A pool robot's lid swings on two arms, and each arm's 4 mm pin needs a bearing block that also stops the lid at 92 degrees. The block stands in a slot 27 mm wide, whose floor lies 12 mm below the pin, has 1.2 mm corner radii and holes for two 3.5 mm screws from below, 7 mm to each side and 12 mm behind the pin. The arm is 19.6 mm wide with a 0.5 mm washer on each side, and its back face lies 6 mm above the pin when shut; a tongue on the lid sweeps round the pin at 17.5 mm radius. The stop takes 140 N rearward. It lives in chlorinated water, and 40,000 are needed each year.

I choose a moulded acetal fork, 26.4 mm wide, so it drops into the slot. The cheeks are 2.8 mm thick and 20.8 mm apart, and their 3.96 mm holes grip the pin. The foot's lower side edges are chamfered 1 mm to clear the slot's radii.

The stop is a wall across the back, 2.6 mm thick just below its top edge, which lies 6.6 mm behind and 15.8 mm above the pin, where the arm's back arrives at 92 degrees. That edge lies 17.1 mm from the pin, and everything behind it, down to the pin's height, is trimmed to 17.2, inside the tongue's sweep. The foot reaches further out, to 19.3 mm at its rear top edge, but at 92 degrees the tongue stops 0.5 mm above it.

The arm pushes on the top edge, so I count only the upper 7.5 mm as a strip between the cheeks: 140 N gives about 43 MPa, two thirds of acetal's yield. Two screw bosses back it lower down, and a buttress ties each boss to its cheek, so the push runs on into the screws.

The model, in build123d:

```python
"""Hinge block. The fork that holds the hinge pin; its back wall stops the lid."""

import math
from build123d import *

BIG, SMALL = 4.2, 3.5
PILOT = {BIG: 3.3, SMALL: 2.8}
BOSS = {BIG: 8.6, SMALL: 7.4}
PRESS = 0.04
DRAFT = math.tan(math.radians(0.8))
LID_OPEN = 84
LID_PAST = 8
HINGE_Z = 196
HINGE_SLOT = 27
HINGE_FLOOR = 184
ARM_WIDTH = 19.6
PIN_D = 4
WAVE_T = 0.5
FORK_SCREWS = [(-7, 12), (7, 12)]
FORK_R = 17.2
FORK_FOOT_T = 3.8
FORK_CHAMFER = 1
X = Vector(1, 0, 0)
Z = Vector(0, 0, 1)
SUB = Mode.SUBTRACT


def rod(at, way, length, d, end_d=None):
    """A cylinder, or a cone that ends at end_d."""
    plane = Plane(origin=at, z_dir=way)
    return Solid.make_cylinder(d / 2, length, plane) if end_d in (None, d) else Solid.make_cone(d / 2, end_d / 2, length, plane)


def post(tip, way, length, d):
    """A drafted boss or core pin that is d across at its tip and grows toward its root."""
    return rod(tip, way, length, d, d + 2 * DRAFT * length)


def block(x0, x1, y0, y1, z0, z1):
    return Solid.make_box(x1 - x0, y1 - y0, z1 - z0, Plane(origin=(x0, y0, z0)))


def box_plan(x0, x1, y0, y1, r=0):
    return [(x0, y0, r), (x1, y0, r), (x1, y1, r), (x0, y1, r)]


def pair(*shapes):
    return [*shapes, *[s.mirror(Plane.YZ) for s in shapes]]


def outline(corners, inset=0, z=0):
    """A closed outline through corners (u, v, radius), drawn in by inset."""
    spots = [Vector(c[0], c[1], z) for c in corners]
    hand = math.copysign(1, sum(a.cross(b).Z for a, b in zip(spots, spots[1:] + spots[:1])))
    turns = []
    for k, corner in enumerate(corners):
        a, b = (spots[k] - spots[k - 1]).normalized(), (spots[(k + 1) % len(spots)] - spots[k]).normalized()
        bend = math.atan2(a.cross(b).Z, a.dot(b))
        tip = spots[k] + Z.cross(a + b) * (hand * inset / (1 + a.dot(b)))
        if len(corner) > 2 and corner[2] and abs(bend) > 1e-6:
            r = max(corner[2] - inset * math.copysign(1, hand * bend), 0.3)
            run = r * math.tan(abs(bend) / 2)
            turns.append((tip - a * run, tip + (b - a).normalized() * (r / math.cos(bend / 2) - r), tip + b * run))
        else:
            turns.append((tip,))
    edges = []
    for turn, following in zip(turns, turns[1:] + turns[:1]):
        edges += [Edge.make_three_point_arc(*turn)] if len(turn) > 1 else []
        edges.append(Edge.make_line(turn[-1], following[0]))
    return Wire(edges)


def prism(corners, z0, z1, inset=0, end_inset=None, plane=Plane.XY):
    """An outline extruded from z0 to z1 on a plane, drafted if the two insets differ."""
    if end_inset is None:
        return Solid.extrude(plane * Face(outline(corners, inset, z0)), plane.z_dir * (z1 - z0))
    return Solid.make_loft([plane * outline(corners, inset, z0), plane * outline(corners, end_inset, z1)], ruled=True)


def rib(corners, tip, root, plane=Plane.XY):
    """A drafted rib that has its outline at the tip and grows toward the root."""
    return prism(corners, tip, root, 0, -DRAFT * abs(root - tip), plane)


half, foot, past = HINGE_SLOT / 2 - 0.3, HINGE_FLOOR - HINGE_Z, math.radians(LID_OPEN + LID_PAST)
stop_y, stop_z = 6 * math.sin(past) - 16 * math.cos(past), 6 * math.cos(past) + 16 * math.sin(past)
with BuildPart() as fork:
    add(prism(box_plan(-half, half, -6, 17.5), foot, foot + FORK_FOOT_T))
    chamfer(fork.edges().filter_by(Axis.Y).group_by(Axis.Z)[0], FORK_CHAMFER)  # clears the fillets in the shell's slot
    add(pair(prism(box_plan(ARM_WIDTH / 2 + WAVE_T + 0.1, half, -6, 15.5), foot + FORK_FOOT_T, stop_z, 0, 0.3)))
    add(rib(box_plan(-half + 1, half - 1, stop_y, stop_y + 2.6), stop_z, foot + FORK_FOOT_T))
    add([post((x, y, foot + 13), -Z, 11, BOSS[SMALL]) for x, y in FORK_SCREWS])
    # A buttress between each boss and its cheek takes the push of the open lid.
    x, y = FORK_SCREWS[1]
    add(pair(prism(box_plan(x, half - 1, y, 15.5), foot + FORK_FOOT_T, foot + 12.5, 0, 0.1)))
    # The lid's tongue swings round its back.
    add(block(-20, 20, 0, 25, 0, 25).cut(rod((-20, 0, 0), X, 40, 2 * FORK_R)), mode=SUB)
    add([rod((-half, 0, 0), X, 2 * half, PIN_D - PRESS), *[rod((x, y, foot), Z, 14, PILOT[SMALL]) for x, y in FORK_SCREWS]], mode=SUB)

result = fork.part
```
